This part carries the lip seal of a hand vacuum pump along a 28 mm greased steel bore. It works in a space 48 mm long, between the bore's closed end and a fixed guide washer, and travels 31 mm; what is left over at the closed end should be as little as is safe. The washer has air vents between radii of 8.5 and 10.5 mm, which must stay open when the part rests against it. The rubber seal is 6 mm high, made for an 18 mm seat, with its heel toward the closed end and an outer lip that needs freedom to fold inward. A 7 mm rod with an M5 end, 10 mm long, fastens from the washer's side. Air pressure puts up to 62 N on it, and pulling the pump out for cleaning up to 130 N. 20,000 a year.

Length comes first: 48 mm less 31 mm of travel leaves 17 mm. The piston is 16 mm long, so it stops 1 mm short of the closed end.

It is acetal, which cannot score the bore if it touches. I turn it, because a moulded groove would have a parting line just where the seal sits.

The head, 27.6 mm across and 3 mm thick, backs the seal's heel with 0.2 mm of gap a side. The groove is 18 mm across and 6.5 mm wide, half a millimetre more than the seal. A 22 mm keeper holds the seal's inner edge and leaves the outer lip free to fold.

Toward the washer a 13 mm hub stands 4 mm proud. It rests inside the ring of vents and keeps the wider keeper off them.

A thread cut in acetal can creep loose, so a brass M5 insert is melted into a 6.4 mm hole. The hole is 11.5 mm deep and leaves 4.5 mm of solid end, so no air leaks through.

The part in CadQuery (millimetres):

```python
"""Piston."""

import cadquery as cq

GUIDE_D = 27.6
PISTON_L, PISTON_HEAD, PISTON_HUB, GROOVE_D, GROOVE_W, KEEPER_D, KEEPER_T = 16, 3, 13, 18, 6.5, 22, 2.5
INSERT_D = 6.4
INSERT_DEPTH = 11.5

piston = (
    cq.Workplane("XY")
    .circle(GUIDE_D / 2)
    .extrude(PISTON_HEAD)
    .faces(">Z")
    .workplane()
    .circle(GROOVE_D / 2)
    .extrude(GROOVE_W)
    .faces(">Z")
    .workplane()
    .circle(KEEPER_D / 2)
    .extrude(KEEPER_T)
    .faces(">Z")
    .workplane()
    .circle(PISTON_HUB / 2)
    .extrude(PISTON_L - PISTON_HEAD - GROOVE_W - KEEPER_T)
    .faces(">Z")
    .workplane()
    .hole(INSERT_D, INSERT_DEPTH)
)

result = piston
```
